- Seals and shuts a small photoresist valve, and keeps the liquid from its air piston. Four per pump, 4,000 a year.
- One cycle every 30 s for a year between services: about a million.
- Datum: the valve body's sealing land, z toward the piston.
- Body: land from 17 to 19 mm diameter in a 21 mm recess. Seat: 4 mm outside, 2.5 mm hole, at z -1. Lift: 0.6 mm.
- An O-ring, 17 x 1.5 mm, presses the rim on the land from z 1.5 with 180 N.
- Piston: 7.9 mm rod, its end at z 1.5 at half lift, with a 3.5 mm bore through its 12 mm length. It pushes the valve shut with up to 45 N and must also pull it open.
- A 1 mm steel keeper with a 2.6 mm slot lies on the piston's far end.
- Liquid: photoresist, PGMEA, ethyl lactate, cyclohexanone, from -0.07 to 0.15 MPa, 0.2 MPa at most. No metal in contact with it.

A million bends a year in strong solvents call for PTFE of a flex-life grade. Rim, web, poppet and stem are cut from one piece, so no joint is wetted. The stem and sealing faces are turned; the web's two sides are then milled.

- The web is 0.22 mm thick at its crest and arches toward the piston, so liquid pressure puts it in tension.
- It is cut in its half-lift shape and bends 0.3 mm each way, not 0.6 mm one way. Strain is estimated at 1%, or 1.2% at 0.15 MPa; life is still to be tested.
- The 1.5 mm thick rim gives the O-ring a firm ledge on the land.
- The 6.5 mm poppet overlaps the seat by 1.25 mm all round, and its back takes the rod's push.
- The 3.4 mm stem slips through the piston. The keeper slides into a 2.4 mm neck under its head, so no PTFE thread can creep loose. Vacuum on the web's mean area of 116 mm² puts 0.07 x 116 / 4.5 = 1.8 MPa in the neck.

The part in CadQuery (millimetres):

```python
"""Valve diaphragm. z runs toward the piston, and the brief's datum, the body's sealing land, lies at z 5. The web is an arch that bears the liquid in tension, and bends by half the lift each way: 1% of strain, and 1.2% at 0.15 MPa."""

from math import sqrt
import cadquery as cq

EDGE = 0.3
ROOT_R = 0.5
VALVE_LIFT = 0.6
OPEN = VALVE_LIFT / 2
RIM_D = 21
RIM_Z = 5
RIM_T = 1.5
WEB_T, WEB_RISE, WET_CREST_D, DRY_CREST_D, DRY_ARCH_R, RIM_BORE = 0.22, 0.8, 13, 12.6, 4, 17.8
BOWL_D = 17
SEAT_Z = 4
POPPET_D, POPPET_STEM_D, POPPET_NECK_D, POPPET_NECK_L, POPPET_HEAD_L = 6.5, 3.4, 2.4, 1.3, 2
KEEPER_T = 1
KEEPER_PLAY = 0.05
POPPET_Z, RIM_TOP, CREST_Z = SEAT_Z + OPEN, RIM_Z + RIM_T, RIM_Z + WEB_RISE
ROD_Z = RIM_TOP
PISTON_PLAY = 0.1
PISTON_TOP = 18.5
SPRING_Z = PISTON_TOP + KEEPER_T
POPPET_HEAD_Z = SPRING_Z + KEEPER_PLAY


def poppet_stem_outline():
    """From the tip of a valve diaphragm's stem, over its head and neck, to the back of the poppet."""
    r, neck, tip, neck_z = POPPET_STEM_D / 2, POPPET_NECK_D / 2, POPPET_HEAD_Z + POPPET_HEAD_L, POPPET_HEAD_Z - POPPET_NECK_L
    return [(r - EDGE, tip), (r, tip - EDGE), (r, POPPET_HEAD_Z), (neck, POPPET_HEAD_Z), (neck, neck_z), (r, neck_z), (r, ROD_Z)]


hub, rim, wall = POPPET_D / 2, (RIM_D - PISTON_PLAY) / 2, RIM_BORE / 2
crest, poppet_edge, bowl_edge = (WET_CREST_D / 2, CREST_Z), (hub, POPPET_Z), (BOWL_D / 2, RIM_Z)
roots = [(r, CREST_Z + WEB_T - DRY_ARCH_R + sqrt(DRY_ARCH_R**2 - (r - DRY_CREST_D / 2) ** 2)) for r in (hub, wall)]
# radius of the wet arc that is level at the crest and ends at the bowl's edge
wet_arch_r = (((BOWL_D - WET_CREST_D) / 2) ** 2 + WEB_RISE**2) / (2 * WEB_RISE)

diaphragm = (
    cq.Workplane("XZ")
    .polyline([poppet_edge, (0, POPPET_Z), (0, POPPET_HEAD_Z + POPPET_HEAD_L), *poppet_stem_outline(), (hub, ROD_Z), roots[0]])
    .radiusArc(roots[1], DRY_ARCH_R)
    .lineTo(wall, RIM_TOP)
    .lineTo(rim, RIM_TOP)
    .lineTo(rim, RIM_Z)
    .lineTo(*bowl_edge)
    .radiusArc(crest, -wet_arch_r)
    .tangentArcPoint(poppet_edge, relative=False)
    .close()
    .revolve(360, (0, 0, 0), (0, 1, 0))
)
diaphragm = (
    diaphragm.edges("%CIRCLE")
    .filter(lambda e: any(abs(e.radius() - r) < 1e-4 and abs(e.Center().z - z) < 1e-4 for r, z in roots))
    .fillet(ROOT_R)
)

result = diaphragm
```
